A robot trolley drives under a rack and raises its deck to lift it. Two of these parts on the deck draw the rack into place and hold it there on the way.

1. The rack has a 38 mm round hole above each part, and may stand 15 mm out of place.
2. Once lifted, it may shift by no more than about 1 mm each way.
3. With the deck parked, 2 mm above its lowest point, the rack's underside is 38 mm above the deck. Keep at least 10 mm free for driving in.
4. The deck is 8 mm aluminium with a 9 mm hole at each place; only its underside can be reached with a tool.
5. Side force while a full rack slides over: up to 1.5 kN.
6. Quantity: 600 a year.

A round hole and an error in any direction call for a cone. Its tip is 2 mm across, so the 38 mm hole catches it up to 19 − 1 = 18 mm off centre. Below the taper is a 6 mm high cylinder of 36 mm, which leaves the lifted rack 1 mm of play each way.

The whole part is 25 mm high, within the 28 mm that driving in allows. The taper takes 19 mm of that and slopes 42° from the axis.

An M8 thread in the foot takes a screw from under the deck, so the flanks stay whole. It is 10 mm deep, where the cone is still thick. A screw preload of about 15 kN at a friction of 0.15 holds 2.2 kN sideways, against 1.5 kN.

With every surface round about one axis, the part is plain lathe work, and free-cutting steel bar keeps it quick: foot and thread first, then the cone.

The model, in CadQuery:

```python
"""Locating cone."""

import math
import cadquery as cq

PITCH = {3: 0.5, 4: 0.7, 5: 0.8, 6: 1, 8: 1.25, 12: 1, 16: 2, 17: 1, 22: 1, 30: 1.5}
CORE = {3: 2.5, 4: 3.3, 5: 4.2, 6: 5, 8: 6.8, 16: 14}
CONE_D = 36
CONE_FOOT = 6
CONE_H = 25
CONE_TIP = 2


def turned(profile):
    """The solid of a profile (radius, height) about z."""
    return cq.Workplane("XZ").polyline(profile).close().revolve(360, (0, 0, 0), (0, 1, 0))


def tap_depths(d, depth):
    """Length of full thread, and depth of the core drill to its shoulder and to its point."""
    shoulder = depth + 3 * PITCH[d]
    return depth, shoulder, shoulder + CORE[d] / 2 * math.tan(math.radians(31))


def blind_tap(d, depth):
    """The tool of a tapped blind hole that goes up from the origin."""
    thread, shoulder, point = tap_depths(d, depth)
    return turned([(0, 0), (d / 2, 0), (d / 2, thread), (CORE[d] / 2, thread), (CORE[d] / 2, shoulder), (0, point)])


CONE_TAP = 10

result = turned(
    [(0, 0), (CONE_D / 2, 0), (CONE_D / 2, CONE_FOOT), (CONE_TIP / 2, CONE_H), (0, CONE_H)]
).cut(blind_tap(8, CONE_TAP))
```
